Behind each side vent of a robot vacuum's dock, something must soften the noise of the suction motor's exhaust while letting the air out. Positions are from the middle of the vent, on the inside of the shell.

- Vent: a field of holes 62 mm long and 80 mm high, the holes 2 and 3.1 mm across.
- Wall: flat, except that toward the rear it starts to curve inward 28 mm from the middle, with a radius of 42 mm.
- On one side, a dust pipe comes within 19 mm of the wall near the top of the vent. Air must still reach the whole field.
- Air flows only while the dock empties the robot, for seconds at a time.
- It must stay put for the dock's life, with no access after assembly.
- 400,000 a year, two in each dock.

Noise leaves with the air, so the air has to pass through something porous. A pad of foam, 8 mm thick, covers the field from inside and is glued to the shell.

At 66 x 84 mm it overlaps the holes by 2 mm all round. That is enough to stop air from slipping past the edge, and gives the glue a border clear of the holes.

The rear edge reaches 5 mm into the curve, where the wall has turned in by 5² / (2 x 42) = 0.3 mm. Soft foam follows that without being shaped.

Of the 19 mm beside the dust pipe, over 10 remain free, so air can spread over the pad. The outline is a plain rectangle with 3 mm corners; the same piece serves both sides and is die-cut from sheet.

The part in CadQuery (millimetres):

```python
"""Vent foam."""

import cadquery as cq

result = cq.Workplane("XY").rect(66, 84).extrude(8).edges("|Z").fillet(3)
```
